A 21 kg battery pack slides into a welded steel hull from the front and must be fixed there. This bracket, one on each side, takes its screws. Measure across from the hull's middle and up from its floor.

1. The hull's side wall is at 296 mm. Wall and floor meet in a weld seam.
2. The pack's side is at 200 mm. Its fixing ear has two M6 holes at 213 mm across, 50 and 125 mm up. The ear lies against the bracket's front face.
3. Nobody can reach behind the bracket with the pack in.
4. A battery cable crosses above, its underside 147 mm up.
5. In a 3 g jolt along the vehicle the pack pushes with 618 N, shared by two brackets.
6. 40 a year.

The ear needs a flat face across the hull, tied to floor and wall. A single plate standing in that corner gives both, so it is laser cut from 6 mm S235 and welded in.

It runs from 203 mm, 3 mm clear of the pack, to the wall at 296. Its height of 137 mm leaves 12 mm above the upper screw and 10 mm under the cable. The inner top corner is rounded to 6 mm. The lower outer corner is cut off by 6 mm to clear the weld seam.

The two M6 holes are tapped right through, because no nut can be held behind. If the wall's weld alone held the plate, 309 N at 83 mm would bend it with 25.6 N m. Over 131 mm of 6 mm plate that is 33 MPa, and the floor's weld lowers it.

CAD program (build123d, mm):

```python
"""Battery cheek. Stands in the corner between the hull's floor and side.

Drawn lying flat: x runs across from the hull's middle, y up from its floor.
"""

from build123d import *

HULL_Y = 300
HULL_T = 4
HULL_INSIDE = HULL_Y - HULL_T
BATTERY_SCREW_Y = 213
BATTERY_SCREW_HS = (20, 95)
CHEEK_T = 6
CHEEK_H = 137
CHEEK_Y = 203
FLOOR_BAR = (230, 12, 30)
PITCH = {3: 0.5, 4: 0.7, 5: 0.8, 6: 1, 8: 1.25, 10: 1.5, 12: 1.75}  # ISO 261 coarse
TAP_DRILL = {3: 2.5, 4: 3.3, 5: 4.2, 6: 5, 8: 6.8, 10: 8.5, 12: 10.2}
X, Y, Z = Vector(1, 0, 0), Vector(0, 1, 0), Vector(0, 0, 1)


def at(spot, up=Z, ahead=None):
    """A place with its z along up and its x along ahead."""
    return Location(Plane(Vector(spot), ahead or (Y if abs(Vector(up).X) > 0.9 else X), up))


def hole(spot, along, d, depth, **more):
    return {"at": tuple(Vector(spot)), "along": tuple(Vector(along)), "d": d, "depth": depth, **more}


def tapped(spot, along, size, depth, through=False, fine=None):
    pitch = fine or PITCH[size]
    return hole(spot, along, size - fine if fine else TAP_DRILL[size], depth if through else depth + 3 * pitch, tap=size, tap_depth=depth, pitch=pitch, through=through)


def drill(holes):
    """Cuts a list of holes in the part being built; a blind one ends in the drill's point."""
    tools = []
    for h in holes:
        r, depth = h.get("ream", h["d"]) / 2, h["depth"]
        side = [(r, 0)]
        if "tap" in h:
            side = [(h["tap"] / 2, 0), (h["tap"] / 2, -h["tap_depth"])] + ([] if h["through"] else [(r, -h["tap_depth"])])
        if "countersink" in h:
            side = [(h["countersink"] / 2, 0), (r, r - h["countersink"] / 2)]
        if side[-1][1] > -depth:
            side.append((r, -depth))
        side.append((0, -depth - (0 if h.get("through") else 0.6 * r)))
        tools.append(at(h["at"], -Vector(h["along"])) * Solid.revolve(Face(Wire.make_polygon([(x, 0, z) for x, z in [(0, 0), *side]])), 360, Axis.Z))
    add(tools, mode=Mode.SUBTRACT)


CHEEK_HOLES = [tapped((BATTERY_SCREW_Y, FLOOR_BAR[2] + h, CHEEK_T), -Z, 6, CHEEK_T, True) for h in BATTERY_SCREW_HS]

with BuildPart() as cheek:
    with BuildSketch() as outline:
        with Locations((CHEEK_Y, 0)):
            Rectangle(HULL_INSIDE - CHEEK_Y, CHEEK_H, align=(Align.MIN, Align.MIN))
        fillet(outline.vertices().sort_by_distance((CHEEK_Y, CHEEK_H))[0], 6)
        chamfer(outline.vertices().sort_by_distance((HULL_INSIDE, 0))[0], 6)  # clears the seam
    extrude(amount=CHEEK_T)
    drill(CHEEK_HOLES)

result = cheek.part
```
